In the connector of a UPS battery module, five flat blades, 6 x 1 mm at 5.2 mm pitch, need an insulator that locates them and keeps a 12 mm test finger off the outer four, which are always live at up to 138 V DC. It sits in a 34.2 x 10.2 mm opening with 2.1 mm corners, centred on the blades, in a 3 mm flange; measured from the flange's back face, the live tips stand 12 mm forward and the middle earth tip 15 mm, while the blades' 8 mm wide shoulders, with 0.4 mm root radii, start 2 mm behind and run back to a circuit board at 8 mm. Behind the flange there is room for 36.6 x 18.9 mm, unplugging may pull the blades forward with up to 150 N in all, and 4,000 are needed a year for indoor use at 0 to 40 °C.

The live blades need a guard that still lets the socket's contacts in. Glass-filled, flame-retardant PBT insulates them, and injection moulding forms the fins, slots and collar in one piece with a straight pull.

The front face stands at 15 mm, so the live tips lie 3 mm back. Six fins, one on each side of every blade, leave gaps of 3.9 mm at the mouth, far too narrow for a 12 mm finger. With 0.6° of draft the fins grow from 1.3 mm at the mouth to 1.6 mm at the floor.

The floor is 3 mm thick and guides each blade in a 1.1 x 6.1 mm slot. Its back face meets the shoulders, and 0.3 mm chamfers clear their root radii, which would otherwise hold the blades off their seat.

The part goes in from behind. Its 35 x 13 mm collar overlaps the opening by 1.4 mm along both long sides, so a pull bears on the flange at about 150 / (2 x 31 x 1.4) = 1.7 MPa.

The model, in CadQuery:

```python
"""Blade carrier. Six fins keep a finger from the power blades, which stand back between them."""

import cadquery as cq

CARRIER_X = -29.5
CARRIER_W = 34
CARRIER_H = 10
CARRIER_FACE = 15
CARRIER_WALL = 1.5
CARRIER_FLOOR, CARRIER_BACK, SLOT_CHAMFER = 1, -2, 0.3
BLADE_PITCH, FIN_T, FINS = 5.2, 1.3, 6
BLADE_W = 6
BLADE_T = 1
BLADE_XS = [CARRIER_X + i * BLADE_PITCH for i in range(-2, 3)]  # two minus, earth, two plus
BLADE_PLAY = 0.1


def rounded(width, height, radius):
    return cq.Sketch().rect(width, height).vertices().fillet(radius).reset()


carrier = cq.Workplane("XY").placeSketch(rounded(CARRIER_W, CARRIER_H, 2)).extrude(CARRIER_FACE, taper=0.6)

# collar behind the flange, which takes the pull
collar = (
    cq.Workplane("XY")
    .placeSketch(rounded(CARRIER_W + 1, CARRIER_H + 2 * CARRIER_WALL, 2))
    .extrude(CARRIER_BACK, taper=1)
)
carrier = carrier.union(collar)

pockets = (
    rounded(CARRIER_W - 2 * CARRIER_WALL, CARRIER_H - 2 * CARRIER_WALL, 0.8)
    .rarray(BLADE_PITCH, 1, FINS, 1)
    .rect(FIN_T, CARRIER_H, mode="s")
    .reset()
)
carrier = (
    carrier.copyWorkplane(cq.Workplane("XY", origin=(0, 0, CARRIER_FACE)))
    .placeSketch(pockets)
    .cutBlind(CARRIER_FLOOR - CARRIER_FACE, taper=0.6)
)

slots = (
    cq.Workplane("XY", origin=(0, 0, CARRIER_FLOOR))
    .rarray(BLADE_PITCH, 1, len(BLADE_XS), 1)
    .rect(BLADE_T + BLADE_PLAY, BLADE_W + BLADE_PLAY)
    .extrude(CARRIER_BACK - CARRIER_FLOOR)
)
carrier = carrier.cut(slots)

# the slots' mouths clear the radii at the blades' shoulders
carrier = (
    carrier.faces("<Z")
    .edges(
        cq.selectors.BoxSelector(
            (-CARRIER_W / 2, -CARRIER_H / 2, CARRIER_BACK - 1),
            (CARRIER_W / 2, CARRIER_H / 2, CARRIER_BACK + 1),
        )
    )
    .chamfer(SLOT_CHAMFER)
)

result = carrier
```
